Two 65 × 30 mm boards and an upward camera hang under a robot's top panel. In mm from the camera's axis at the panel's underside: x aft, y sideways, depth down.

- Board tops at depth 11. Fixing points: computer (8.5, 24 and 82); second board (−4.5 and 8, −27 and −79); camera (0, ±10.5).
- A clamp bar for the computer's header edge screws on at (−15, 11.5 and 94.5).
- 40-pin headers at (−14.5, 53) and (−14, −55.9) take ribbon plugs of 6.1 × 55.4 with a 1 mm key aft, through slots in the panel. They must enter one way round only.
- A 7.9 × 4.5 power plug enters at (−13, −24.5), and a 3.8 × 19 lamp shows at (−8.2, 56).
- Panel holes: (7, ±93), (−13.5, 17), (−13.5, 90).
- Supports at depth 4 carry the panel's edge and 80 N. They are 38 wide: at y 0 from x 5 aft, at y ±53 from x −5 aft.
- Room: x −19.3 to 11.5.
- 150 a year.

Panel and supports are 4 mm apart, so the carrier starts as a 4 mm plate, 30 × 196 mm, that fills this gap and passes the hand load straight down. Bosses 7 mm long bring the boards to depth 11.

PETG is printed with the panel face on the bed and the bosses upward, so nothing overhangs. Screws form their own threads in 1.9 mm pilots, 7.6 mm deep: from below for boards, camera and clamp bar, from above for the panel.

The plate also guides the plugs. Each header has a pocket of 6.5 × 56.4 mm, centred on the pins, with a notch 5 mm long and 1.1 mm deep for the key in the middle of its aft side. Plug and key together are 7.1 mm wide, so a reversed plug is 0.6 mm too wide and stops on the plate, 2.5 mm above the pins' tips. A plain pocket with room for the key, 7.6 mm wide, would let it in with its holes only 0.75 mm off the pins, and a push could force it on and put 5 V on the wrong pins. The two bosses at the ends of the computer's header are cut back by this pocket and only steady the board; the clamp bar holds that edge.

A reversed plug's push lands by its key on the web ahead of the pocket, which is only 1.25 mm wide at the computer's header. At 40 N the web alone, 4 mm high and held at both ends, would bear 40 × 56.4 / 8 = 282 N mm, or 85 MPa, and break. A rib 1.2 mm wide therefore takes it down to depth 11. Even if its ends give, it then bears no more than 25 MPa, about half of what PETG stands.

Further openings pass the camera's view, the lamp and the power plug. The computer's key notch runs 0.15 mm into the lamp's opening, which leaves 0.35 mm between key and lamp; the web beside the notch is 0.95 mm thick, and the glued-in lamp backs it. With its socket at y −24.5, the power plug would have only 0.05 mm in its opening, 8.6 × 6.2 mm, on the side toward the camera, too little for a print, and the opening can't grow that way, since the panel's slot ends at y −22. The second board's designer is therefore asked to move the socket 0.8 mm, to y −25.3, the opening's middle; the plug then has 0.85 mm toward the camera and, on the other side, where the opening runs into the header's pocket, 0.65 mm to the ribbon plug.

The part in build123d (millimetres); its list of sockets has the power socket at y −24.5 until the second board is changed. The 0.8 mm that the program takes off for the opening must go in the same step, or the opening moves too and leaves the plug 0.05 mm again:

```python
"""Board carrier. Lies between the panel and its supports; computer, user (second) board and upward camera hang on its bosses, and its pockets shroud and key both headers.
The camera's axis is at x = -41, y = 0; the solid's z = 0 is the panel's underside, and z points up.
The two bosses at the ends of the computer's header are cut back for the ribbon plug, and take no screws."""

from build123d import *

UP = (Align.CENTER, Align.CENTER, Align.MIN)
DOWN = (Align.CENTER, Align.CENTER, Align.MAX)
CUT = Mode.SUBTRACT
SIDES = (-1, 1)  # left, right
T = 1.2  # shell sheet; every bend has an inside radius of one thickness
PCB = 1.6
PILOT_SMALL = 1.9
PILOT_DEEP = 7.6
Z_PANEL = 105
Z_UNDER = Z_PANEL - T
SLOT_X = -55
SLOT_Y = 53
EYE_X, EYE_D = -41, 9  # upward camera
CARRIER_SCREWS = [(-34, -93), (-34, 93), (-54.5, 17), (-54.5, 90)]
CARRIER, CARRIER_X, CARRIER_BOSS = (30, 196, 4), -45, 7
Z_HUNG = Z_UNDER - CARRIER[2] - CARRIER_BOSS  # top face of the boards that hang under the front panel
SMALL_BOARD_X = -44
HEADER_X, HEADER_HOLE_Y = -11.5, 29  # the computer's header lies between two holes of its 58 x 23 pattern
COMPUTER_HOLES = [(i * HEADER_X, k * HEADER_HOLE_Y) for i in (1, -1) for k in SIDES]
HEADER_WAY, HEADER_KEY = (6.5, 56.4), (1.1, 5)  # for a 2 x 20 IDC ribbon plug, 6.1 x 55.4; the notch for its key lies aft, so it enters one way round
HEADER_RIB = (1.2, 76.4)  # under the web ahead of each pocket, where a reversed plug's key lands
BRIDGE, BRIDGE_SCREW_Y, BRIDGE_PAD = (8, 91, 4), 41.5, 1.6
USER_HOLES = [(x, k * 26) for x in (-1.5, 11) for k in SIDES]
EYE_HOLES = [(0, k * 10.5) for k in SIDES]
USER_HEADER = (SLOT_X - SMALL_BOARD_X, -2.9)
OUTLET_WAY = (8.6, 6.2)  # for the three-way JST PH plug of the 12 V outlet, at the inner end of the left slot
LIGHT_BAR, LIGHT_AT = (3.8, 19, 6), (-49.2, 56)
SENSOR_PORTS = [(x, k * 18) for k in SIDES for x in (-25, -15, -5, 5, 15, 25)]
SOCKETS = {  # the middle of each keyed socket on its board
    "Power board": {"battery": (34, 9), "switch": (24.5, -19), "drives": (24, 19), "fast charge": (12.5, -19), "slow charge": (-15.5, -20.5), "dock": (-25, -20.5),
                    "lamp": (-6, -20), "gauge": (2.5, -20), "status": (14.5, 20), "outer ports": (2.7, 20), "thermistor": (-8, 19.5), "hub": (-16, 20), "computer": (-25, 20)},
    "Odometry board": {"supply": (34, 0), "motor 1": (34, -22), "motor 2": (34, 16), "encoder 1": (34.5, -12.5), "encoder 2": (34.5, 25.5),
                       "headlight 1": (-35, -22), "headlight 2": (-35, 22), "top light": (-35, 12), "status": (-20, -27),
                       "user": (-20, -34), "beacon 1": (-3, -34), "speaker 1": (8, -34), "button 1": (19.5, -33.5), "reset": (27, -33.5),
                       "usb": (-24, 34), "rangefinders": (-12.5, 34), "beacon 2": (0, 34), "speaker 2": (11, 34), "button 2": (20, 33.5)},
    "Rangefinder board": {"link": (-35, 0), "usb": (35, 0), **{f"sensor {n}": at for n, at in enumerate(SENSOR_PORTS, 1)}},
    "Beacon board": {"link": (-19.5, 0), "microphone": (-19.5, -9.2), "sonar": (-19.5, 9.2), "antenna": (19, 5)},
    "User board": {"link": (8, 0), "outlet": (-10, 28.5)},
    "Sensor board": {"link": (0, 7)},
    "Headlight board": {"link": (0, -8.5)},
}
COMPUTER, USER, EYE = Pos(SMALL_BOARD_X, SLOT_Y, Z_HUNG - PCB), Pos(SMALL_BOARD_X, -SLOT_Y, Z_HUNG - PCB), Pos(EYE_X, 0, Z_HUNG - PCB)
HUNG_SCREWS = [p * Pos(x, y) for p, holes in ((COMPUTER, COMPUTER_HOLES[2:]), (USER, USER_HOLES), (EYE, EYE_HOLES)) for x, y in holes]
HEADER_AT = COMPUTER * Pos(HEADER_X, 0)
BRIDGE_AT = HEADER_AT * Pos(0, 0, -BRIDGE_PAD - BRIDGE[2])
BRIDGE_SCREWS = [BRIDGE_AT * Pos(-0.5, k * BRIDGE_SCREW_Y) for k in SIDES]

bosses = [(p.position.X, p.position.Y) for p in HUNG_SCREWS + BRIDGE_SCREWS]
header, user, outlet = (p.position for p in (HEADER_AT, USER * Pos(*USER_HEADER), USER * Pos(*SOCKETS["User board"]["outlet"])))
with BuildPart() as carrier:
    with BuildSketch():
        with Locations((CARRIER_X, 0)):
            RectangleRounded(*CARRIER[:2], 3)
        with Locations((outlet.X, outlet.Y - 0.8)):  # the socket is to move here on the user board; drop the 0.8 when SOCKETS is changed, so that the opening stays
            Rectangle(*OUTLET_WAY, mode=CUT)
        with Locations(LIGHT_AT):
            Rectangle(LIGHT_BAR[0] + 0.4, LIGHT_BAR[1] + 0.2, mode=CUT)
        with Locations((EYE_X, 0)):
            Circle(EYE_D / 2, mode=CUT)
    extrude(amount=-CARRIER[2])
    with Locations(*[(x, y, -CARRIER[2]) for x, y in bosses + CARRIER_SCREWS + [(header.X, header.Y + k * HEADER_HOLE_Y) for k in SIDES]]):
        Cylinder(2.4, CARRIER_BOSS, align=DOWN)
    with Locations(*[(CARRIER_X - CARRIER[0] / 2, at.Y, -CARRIER[2]) for at in (header, user)]):
        Box(*HEADER_RIB, CARRIER_BOSS, align=(Align.MIN, Align.CENTER, Align.MAX))
    with Locations(*[(at.X, at.Y) for at in (header, user)]):
        Box(*HEADER_WAY, CARRIER[2] + CARRIER_BOSS, align=DOWN, mode=CUT)
        Box(HEADER_WAY[0] / 2 + HEADER_KEY[0], HEADER_KEY[1], CARRIER[2] + CARRIER_BOSS, align=(Align.MIN, Align.CENTER, Align.MAX), mode=CUT)  # key notch
    with Locations(*[(x, y, -CARRIER[2] - CARRIER_BOSS) for x, y in bosses]):
        Cylinder(PILOT_SMALL / 2, PILOT_DEEP, align=UP, mode=CUT)
    with Locations(*CARRIER_SCREWS):
        Cylinder(PILOT_SMALL / 2, PILOT_DEEP, align=DOWN, mode=CUT)

result = carrier.part
```
